The fan housing of a cooling door needs a lid that also takes in the mains and data cables. Dimensions are from the door's centreline, the front face of the wall behind the fans, and the door's top edge. The wall has 4.5 mm holes 80 mm to each side, 13 below the top, with M4 clinch nuts behind them. The side grilles' lips have 4.5 mm holes 108 to each side, also 13 below, and their inner faces are 115.5 in front of the wall; the grilles' inner sides are 177.5 from the centreline. Between lip and side each grille slants: its inner face runs from 129 off the centreline, at the lip, to 57.5 in front of the wall, at the side. Its foot lies on the wall's front face from 163 outwards. A removable front cover lays a 1.5 mm tab on the lid, flush with the door's top. The tab reaches back to 92 mm in front of the wall and has 4.5 mm holes 35 and 60 to each side, 100 in front. A C14 inlet needs a cut-out of 27 × 47 with M3 screws 40 apart, and the data cable a 16 mm grommet hole. The lid must be earthed. Yearly need: 800.

A flat plate with its edges turned down meets all its neighbours. I make it from 1.5 mm DC01 sheet, turret-punched, bent and powder-coated. Its upper face lies 1.5 mm below the door's top, so the cover's tab ends flush. A 24 mm flange along the wall takes the two wall screws, and two short lips at the front carry clinch nuts for the grilles, because 1.5 mm of sheet holds only about two turns of an M4 thread.

For the cover there are two more M4 clinch nuts, 60 mm to each side, and two holes for 4 mm pegs at 35. The pegs locate the cover while its screws go in. The mains inlet sits 120 mm to the left and 52 in front of the wall, behind the tab, so the cover lifts off with the cord plugged in. The data cable enters 120 to the right, well away from the mains. A 4 mm hole takes the earth stud. The powder coat insulates, so it is masked off under the stud's lug, on the lid's underside.

CAD program (CadQuery, mm):

```python
"""Housing top. Z = 0 is the plate's upper face, 1.5 below the door's top. The wall's front face is at Y = -118, and the door's front lies towards -Y."""

import cadquery as cq

T = 1.5
BEND_R = 1.5
SETBACK = BEND_R + T + 1  # a plate's edge stops short of its flanges' bends
FLANGE_H = 24
CLEAR = {3: 3.4, 4: 4.5, 5: 5.5, 6: 6.6, 8: 9}
SEAT = {3: 4.2, 4: 5.4, 5: 6.4, 6: 8.7}  # holes for clinch nuts, which are pressed in from the side away from the screw's head
WALL_Y = -118
END_Z = 13  # rivets and screws from the door's ends
GRILLE_X = 179
KNEE_Y = -176
NOSE_X = 130
NOSE_Y = -235
GRILLE_FOOT_X = 163
LIP_SCREW_X = 108
PEG_X = 60
TOP_PEG_X = 35
PEG_Y = -218
INLET_HOLES = 40
INLET, INLET_CUT, DATA_PORT = (-120, -170), (27, 47), (120, -170)
GROMMET_HOLE = 16
SIDES = (1, -1)
SCREW_Z = T - END_Z


def pair(x, y, centre=(0, 0)):
    return [(centre[0] + side * x, centre[1] + y) for side in SIDES]


EARTH = (-60, -150)


def housing_plate():
    right = [(NOSE_X + 2, NOSE_Y + T + SETBACK), (GRILLE_X - 2, KNEE_Y + 1), (GRILLE_X - 2, WALL_Y - SETBACK)]
    left = [(-x, y) for x, y in reversed(right)]
    return cq.Workplane("XY").polyline(right + left).close().extrude(-T)


def flange(x, y, length, side):
    """A flange that hangs from the plate, centred on x, with its outer face at y. The side is the way it faces along Y."""
    outer_r = BEND_R + T
    return (
        cq.Workplane("YZ", origin=(x, y, 0))
        .moveTo(-side * 2 * SETBACK, 0)
        .lineTo(-side * outer_r, 0)
        .tangentArcPoint((0, -outer_r), relative=False)
        .lineTo(0, -FLANGE_H)
        .lineTo(-side * T, -FLANGE_H)
        .lineTo(-side * T, -outer_r)
        .tangentArcPoint((-side * outer_r, -T), relative=False)
        .lineTo(-side * 2 * SETBACK, -T)
        .close()
        .extrude(length / 2, both=True)
    )


top = housing_plate().union(flange(0, WALL_Y, 2 * (GRILLE_FOOT_X - 3), 1))
for x in (LIP_SCREW_X, -LIP_SCREW_X):
    top = top.union(flange(x, NOSE_Y + T, 24, -1))

# screw holes in the flanges
top = (
    top.copyWorkplane(cq.Workplane("XZ", origin=(0, WALL_Y, 0)))
    .pushPoints(pair(80, SCREW_Z))
    .circle(CLEAR[4] / 2)
    .cutBlind(2 * T)
)
top = (
    top.copyWorkplane(cq.Workplane("XZ", origin=(0, NOSE_Y + T, 0)))
    .pushPoints(pair(LIP_SCREW_X, SCREW_Z))
    .circle(SEAT[4] / 2)
    .cutBlind(-2 * T)
)

# openings in the plate
top = (
    top.copyWorkplane(cq.Workplane("XY"))
    .pushPoints([INLET])
    .rect(*INLET_CUT)
    .cutBlind(-2 * T)
)
for d, points in (
    (GROMMET_HOLE, [DATA_PORT]),
    (SEAT[3], pair(INLET_HOLES / 2, 0, INLET)),
    (SEAT[4], pair(PEG_X, PEG_Y)),
    (4, [EARTH, *pair(TOP_PEG_X, PEG_Y)]),
):
    top = top.copyWorkplane(cq.Workplane("XY")).pushPoints(points).hole(d, 2 * T)

result = top
```
